- Closes half of one end of a split furnace's hot cavity, round an optional work tube of 100 mm outside diameter.
- Datum: z = 0 at the cavity's end, rising outward; tube axis on the parting face.
- The cavity is 176 mm across and runs at up to 1,200 °C.
- A steel shell round the lining is 280 mm wide and 150 mm deep inside, with 2 mm bend radii.
- A steel shelf confines the lining at z = 70, or at z = 74 with 4 mm of soft packing under it. Its opening is 202 mm wide and 111 mm deep from the parting face.
- The chamber's end plate has an opening of the same size. A flat fibre collar lies on its outer face, at z = 108.
- At the furnace's lower end this part bears the whole fibre stack.
- The furnace is opened and shut by hand for each run.
- 240 are needed yearly.

The block must fill the wide shell, yet leave through a smaller opening. It is therefore stepped, and milled in one piece from ceramic fibre board of the 1,400 °C class, which carries the stack and insulates at 1,200 °C. The common 1,260 °C class would shrink in long use so near its limit.

- **Body:** 279.6 mm wide, 150 mm deep and 70 mm high, it fills the shell with 0.2 mm at each side. Its 3 mm back chamfers clear the bends.
- **Shoulder:** it bears on the shelf. A straight block small enough for the opening would slide out through it.
- **Neck:** 200 x 110 mm clears both steel openings by 1 mm and ends flush at z = 108, so the collar lies flat.
- **Throat:** 102 mm leaves 1 mm round the tube. The block covers a ring (176 - 102)/2 = 37 mm wide at the cavity's end.
- **Neck walls:** 49 mm of fibre at the sides and 59 mm at the back separate throat and steel.

Without a tube the throat stays open and loses heat.

The part in FreeCAD (millimetres):

```python
"""End block."""

import FreeCAD as App
import Part
from FreeCAD import Vector

CHAMBER_H = 720
Z = Vector(0, 0, 1)
END = CHAMBER_H / 2
LINER_X, LINER_Y, LINER_Z = 150, 140, 322  # the lining's depth, half width and half height
NECK_X, NECK_Y = 110, 100
THROAT_D = 102  # takes a furnace tube of 100
ZONE = 168
END_BLOCK_SHOULDER, END_BLOCK_H = LINER_Z - 1.5 * ZONE, END - 1.5 * ZONE


def prism(outline, z0, z1):
    points = [Vector(x, y, z0) for x, y in outline]
    section = Part.Face(Part.makePolygon(points + points[:1]))
    return section.extrude(Z * (z1 - z0))


def both_sides(half):
    """An outline that is symmetric about y = 0, from its half on +y."""
    return [*[(x, -y) for x, y in half], *half[::-1]]


LINER_OUTLINE = both_sides([(0, LINER_Y - 0.2), (LINER_X - 3, LINER_Y - 0.2), (LINER_X, LINER_Y - 3.2)])  # back corners clear the inner shell's bends

body = prism(LINER_OUTLINE, 0, END_BLOCK_SHOULDER)
neck = Part.makeBox(NECK_X, 2 * NECK_Y, END_BLOCK_H - END_BLOCK_SHOULDER, Vector(0, -NECK_Y, END_BLOCK_SHOULDER))
throat = Part.makeCylinder(THROAT_D / 2, END_BLOCK_H)
throat.rotate(Vector(0, 0, 0), Z, 180)  # seam on -x, outside the block

result = body.fuse(neck).removeSplitter().cut(throat)
Part.show(result)
```
